A coloured line frames the side panel in a serving robot's skirt, and this part joins the two. Datum: floor between the drive wheels; x left, y back, z up.

- Outer skin, nearly elliptical, widest at y = −27, as z:half-width/front/back: 151:242/−262/251 280:208/−254/200 380:187/−245/166 470:174/−232/145 570:164/−213/125 660:156/−192/108 740:148/−169/94 780:141/−149/86
- Skirt opening (y,z): −25,757 −58,749 −90,720 −115,676 −135,611 −152,528 −166,439 −176,351 −181,278 −179,228 −169,197 −150,181 −120,175 −60,175 0,175 54,177 95,184 116,210 114,270 96,360 80,450 68,540 56,630 42,700 18,742
- Panel edge (y,z): −28,722 −62,713 −88,692 −107,660 −125,605 −142,528 −156,439 −166,351 −171,278 −169,231 −161,204 −146,191 −120,186 −60,186 0,186 52,188 90,194 106,214 104,270 86,360 70,450 58,540 45,630 30,685 9,712
- Skirt and panel: ABS, 3 mm thick. The skirt is a front and a back half, 0.6 mm apart at y = −27; the strip joins these too.
- A deck edge lies 8 mm under the skin.
- Wiped daily.
- 1,000 a year.

The strip has to show in a gap about 10 mm wide at the sides, and hold two thin walls in line. A T-section does both. Its rib fills the gap, and its flange is bonded behind both walls.

ABS bonds well to the ABS on either side. At 1,000 a year an injection mould pays for a closed ring that curves two ways and has a step all round. The tool opens sideways. The rib's flanks and the flange's rims are up to 4 mm deep along the pull and would drag if they ran parallel to it, so they have 1° of draft and narrow toward the outside. The strip reaches over 100 mm along the pull, and a plain taper would shift the rib's edges by almost 2 mm from one end to the other. The draft therefore counts from the flange's front at each point of the outline. Without a groove, the ABS behind the face that shows would be 4.5 mm thick against 2.9 mm in the flange, and likely to sink. A groove 1.6 mm deep in the back brings it down to 2.9 mm. Where the skin lies square to the pull, the groove starts 2.5 mm in from each flank of the rib. On the front and back runs the skin slants by about 35°, and 2.5 mm would leave a lump about 4.1 mm thick beside the panel. There the groove starts only about 1.4 mm in from the flank on the panel's side, which leaves 2.9 mm between the foot of that flank and the groove. The groove has the same draft, and widens toward the back.

The rib stays 0.4 mm clear of each edge, to take up routing error. Its face lies 1.6 mm under the skin, so small differences in level between skirt and panel don't show. The flange starts 3.2 mm under the skin: 3 mm for the wall and 0.2 mm for adhesive. It laps 11 mm behind each edge for bonding area. At 2.9 mm thick it ends 6.1 mm deep, about 2 mm short of the deck.

CAD program (CadQuery, mm):

```python
"""Skirt strip left."""

import math
import cadquery as cq

WALL = 3.0
SPLIT_Y = -27  # the seam between the halves of the skirt
SKIRT = tuple((z, -w, w, front, back, SPLIT_Y, 2.1, 2.05) for z, w, front, back in (
    (30, 272, -269, 298), (52, 267, -268, 290), (151, 242, -262, 251), (280, 208, -254, 200), (380, 187, -245, 166),
    (470, 174, -232, 145), (570, 164, -213, 125), (660, 156, -192, 108), (740, 148, -169, 94), (780, 141, -149, 86),
    (805, 134, -130, 80), (825, 126, -116, 74), (838, 116, -108, 67), (845, 104, -103, 58)))
SKIRT_SPAN = (120, 834)
STRIP_OUT = ((-25, 757), (-58, 749), (-90, 720), (-115, 676), (-135, 611), (-152, 528), (-166, 439), (-176, 351), (-181, 278),
             (-179, 228), (-169, 197), (-150, 181), (-120, 175), (-60, 175), (0, 175), (54, 177), (95, 184),
             (116, 210), (114, 270), (96, 360), (80, 450), (68, 540), (56, 630), (42, 700), (18, 742))  # y, z
STRIP_IN = ((-28, 722), (-62, 713), (-88, 692), (-107, 660), (-125, 605), (-142, 528), (-156, 439), (-166, 351), (-171, 278),
            (-169, 231), (-161, 204), (-146, 191), (-120, 186), (-60, 186), (0, 186), (52, 188), (90, 194),
            (106, 214), (104, 270), (86, 360), (70, 450), (58, 540), (45, 630), (30, 685), (9, 712))
STRIP_LAP, STRIP_SUNK, STRIP_BACK = 11, 1.6, 6.1
STRIP_DRAFT, GROOVE = 1, (2.5, 1.6)  # the groove: how far in from the rib's flanks at most, and how deep


def pairwise(items):
    return list(zip(items, items[1:]))


def running(steps):
    """The running total of the steps, from 0."""
    totals = [0]
    for step in steps:
        totals.append(totals[-1] + step)
    return totals


def place(keys, key):
    """How many of the rising keys lie at or below the key."""
    low, high = 0, len(keys)
    while low < high:
        middle = (low + high) // 2
        if key < keys[middle]:
            high = middle
        else:
            low = middle + 1
    return low


def between(keys, values, key):
    k = min(max(place(keys, key), 1), len(keys) - 1)
    return values[k - 1] + (values[k] - values[k - 1]) * (key - keys[k - 1]) / (keys[k] - keys[k - 1])


def section(z, x0, x1, front, back, mid, n_front, n_back):
    """The outline at height z: two superellipses that meet at y = mid."""
    x, half, edges = (x0 + x1) / 2, (x1 - x0) / 2, []
    for deep, power in ((front - mid, n_front), (back - mid, n_back)):
        turns = [k * math.pi / 200 for k in range(201)]
        rise = [math.sin(t) ** (2 / power) if 0 < k < 200 else 0 for k, t in enumerate(turns)]
        fine = [complex(x + half * math.copysign(abs(math.cos(t)) ** (2 / power), math.cos(t)), mid + deep * r) for t, r in zip(turns, rise)]
        run = running(abs(b - a) for a, b in pairwise(fine))
        points = [between(run, fine, run[-1] * k / 14) for k in range(15)]
        ways = [cq.Vector(0, way * deep, 0).normalized() * (run[-1] / 14) for way in (1, -1)]
        edges.append(cq.Edge.makeSpline([cq.Vector(p.real, p.imag, z) for p in points], ways, parameters=list(range(15)), scale=False))
    return cq.Wire.assembleEdges(edges)


def faired(rows):
    """Many rows at even steps, on curves that pass through the given ones and never overshoot them."""
    steps = [math.hypot(b[0] - a[0], max(abs(v - u) for u, v in zip(a[1:5], b[1:5]))) for a, b in pairwise(rows)]
    rates = [[(v - u) / h for u, v in zip(a, b)] for (a, b), h in zip(pairwise(rows), steps)]
    slopes = [rates[0], *([2 * p * q / (p + q) if p * q > 0 else 0 for p, q in zip(a, b)] for a, b in pairwise(rates)), rates[-1]]
    run, out = running(steps), []
    for s in (run[-1] * i / 400 for i in range(400)):
        k = place(run, s) - 1
        t, h = (s - run[k]) / steps[k], steps[k]
        out.append([(1 + 2 * t) * (1 - t) ** 2 * a + t * (1 - t) ** 2 * h * p + t * t * (3 - 2 * t) * b + t * t * (t - 1) * h * q
                    for a, b, p, q in zip(rows[k], rows[k + 1], slopes[k], slopes[k + 1])])
    return [*out, rows[-1]]


SKIRT_FAIRED = faired(SKIRT)


def profile(column, shift):
    line = [complex(r[0], r[column]) for r in SKIRT_FAIRED]
    moved = [(a + b) / 2 + 1j * shift * (b - a) / abs(b - a) for a, b in pairwise(line)]
    return [p.real for p in moved], [p.imag for p in moved]


def row_at(z, depth=0.0):
    """The row at height z of the surface that lies so deep under the skin."""
    return [z, *(between(*profile(i, shift), z) for i, shift in enumerate((depth, -depth, depth, -depth, 0, 0, 0), 1))]


def skirt_body(depth=0.0):
    """The solid that lies so deep under the skin."""
    first, last = SKIRT[0][0], SKIRT[-1][0]
    heights = [r[0] for r in SKIRT_FAIRED if SKIRT_SPAN[0] <= r[0] <= SKIRT_SPAN[1]]
    picked = [between(range(len(heights)), heights, (len(heights) - 1) * k / 29) for k in range(30)]
    sections = [section(*row_at(between((first, last), (first + depth, last - depth), z), depth)) for z in picked]
    return cq.Workplane(obj=cq.Solid.makeLoft(sections))


def curve(x, points, growth):
    """A smooth closed outline at x through the points in y and z, each moved outward by its growth."""
    p = [complex(*q) for q in points]
    turn = math.copysign(1, sum((a.conjugate() * b).imag for a, b in pairwise([*p, p[0]])))
    ways = [(c - b) / abs(c - b) + (b - a) / abs(b - a) for a, b, c in zip([p[-1], *p], p, [*p[1:], p[0]])]
    p = [b - 1j * turn * grow * w / abs(w) for b, w, grow in zip(p, ways, growth)]
    tangent = cq.Vector(0, ways[0].real, ways[0].imag).normalized()
    loop = cq.Edge.makeSpline([cq.Vector(x, q.real, q.imag) for q in (*p, p[0])], [tangent, tangent], scale=False)
    return cq.Wire.assembleEdges([loop.trim(loop.paramAt(k / 5), loop.paramAt((k + 1) / 5)) for k in range(5)])


def flange_x(y, z):
    """How far out the flange's front lies at y and z."""
    _, _, half, front, back, mid, n_front, n_back = row_at(z, WALL + 0.2)
    deep, n = (front - mid, n_front) if y < mid else (back - mid, n_back)
    return half * (1 - abs((y - mid) / deep) ** n) ** (1 / n)


def groove_insets(points, others):
    """How far in from its flank the groove starts at each point of an edge.
    It is less where the skin falls away toward the other edge, so that no lump stays beside the groove."""
    inset, deep = GROOVE
    return [inset - deep * max(0, (flange_x(*p) - flange_x(*q)) / math.dist(p, q)) for p, q in zip(points, others)]


def drafted(points, grow, way, ends, insets=()):
    """An outline in y and z, drawn out along x and grown outward (way 1) or inward (-1), less an inset at each point.
    The growth holds at the flange's front; the draft adds to it toward the back."""
    slope = math.tan(math.radians(STRIP_DRAFT))
    insets = insets or [0] * len(points)
    rings = [curve(x, points, [way * (grow + slope * (flange_x(*q) - x) - inset) for q, inset in zip(points, insets)]) for x in ends]
    return cq.Workplane(obj=cq.Solid.makeLoft(rings, True))


def strip_edges(grow, insets=((), ())):
    return drafted(STRIP_OUT, grow, 1, (90, 250), insets[0]), drafted(STRIP_IN, grow, -1, (80, 260), insets[1])


def strip_ring(grow):
    outer, inner = strip_edges(grow)
    return outer.cut(inner)


def make_skirt_strip_left():
    """A T-section: its rib shows between skirt and side panel, and its flange is bonded behind both.
    A groove in the back keeps the wall even behind the rib."""
    rib = skirt_body(STRIP_SUNK).intersect(strip_ring(-0.4))
    outer, inner = strip_edges(-0.4, (groove_insets(STRIP_OUT, STRIP_IN), groove_insets(STRIP_IN, STRIP_OUT)))
    groove = skirt_body(STRIP_BACK - GROOVE[1]).cut(inner).intersect(outer)  # in this order, as the two edges would cross far outside the skin
    room = strip_ring(STRIP_LAP).cut(skirt_body(STRIP_BACK))
    return skirt_body(WALL + 0.2).union(rib).intersect(room).cut(groove)


result = make_skirt_strip_left()
```
